Fitters reach the cable clamps in a welding robot's base through a hand hole in its turning head. Once the cables are fixed, the hole must be shut against dust and spatter.

Datum: the head's turning axis; x to the rear, y to the right, in mm.
- The hole opens in a flat raised face. It is a 42 wide slot with end centres at (99, −64) and (118, −6), joined by a cable way from x = 106 to 142 that runs to y = 35.
- A rubber grommet, 26 wide, sits flush in the rim at x = 124, from y = 35 to 45. It must be held down.
- M4 threads: (146, 37), (102, 37), (68, −70) and (135, −44).
- A motor with a flange of 82 radius about the axis must lift past.
- A wall stands at y = −92.

Yearly need: 1,500.

Only the grommet pushes on this cover, so I use 2 mm DC01 sheet, laser-cut flat and powder-coated.

The outline follows what stands around it. On the motor's side it is a hollow arc of 87 mm radius about the turning axis, which leaves 5 mm for the motor's flange to lift past. On the left it stops at y = −90, 2 mm from the wall, and still overlaps the slot by nearly 5 mm. Toward the right it runs to y = 45, so it covers the grommet's full 10 mm and keeps it in its notch without a separate clip.

Four 4.5 mm holes match the M4 threads. Two of them stand on either side of the grommet, where the cover has to press. All outer corners are rounded, since hands work close by.

CAD program (CadQuery, mm):

```python
"""Hand hole cover. It shuts the base's wiring room, and holds the grommet down"""

import math
import cadquery as cq

SHEET = 2
CLEAR = {3: 3.4, 4: 4.5, 5: 5.5, 6: 6.6, 8: 9, 10: 11, 12: 13.5}


def wrap(circles):
    """The wire that runs anticlockwise round circles (u, v, r); a negative r is a hollow."""
    circles = [(cq.Vector(u, v), r) for u, v, r in circles]
    lines = []
    for (a, ra), (b, rb) in zip(circles, circles[1:] + circles[:1]):
        angle = math.atan2((b - a).y, (b - a).x) - math.acos((ra - rb) / (b - a).Length)
        out = cq.Vector(math.cos(angle), math.sin(angle))
        lines.append((a + out * ra, b + out * rb))
    start = lines[0][0]
    wire = cq.Workplane("XY").moveTo(start.x, start.y)
    for (_, q), (s, _) in zip(lines, lines[1:] + lines[:1]):
        wire = wire.lineTo(q.x, q.y).tangentArcPoint((s.x, s.y), relative=False)
    return wire.close()


COLLAR_HOLES = [(146, 37), (102, 37), (68, -70), (135, -44)]


def collar(left):
    """The outline round the hand hole, from the hollow on the motor's side out to y = left, beside the wall."""
    rear, front, corner, _ = COLLAR_HOLES
    return [(*rear, 8), (*front, 8), (0, 0, -87), (*corner, 7), (84, left + 6, 6), (120, left + 6, 6), (rear[0], -14, 8)]


outline = collar(-90)

result = (
    wrap(outline)
    .pushPoints(COLLAR_HOLES)
    .circle(CLEAR[4] / 2)
    .extrude(SHEET)
)
```
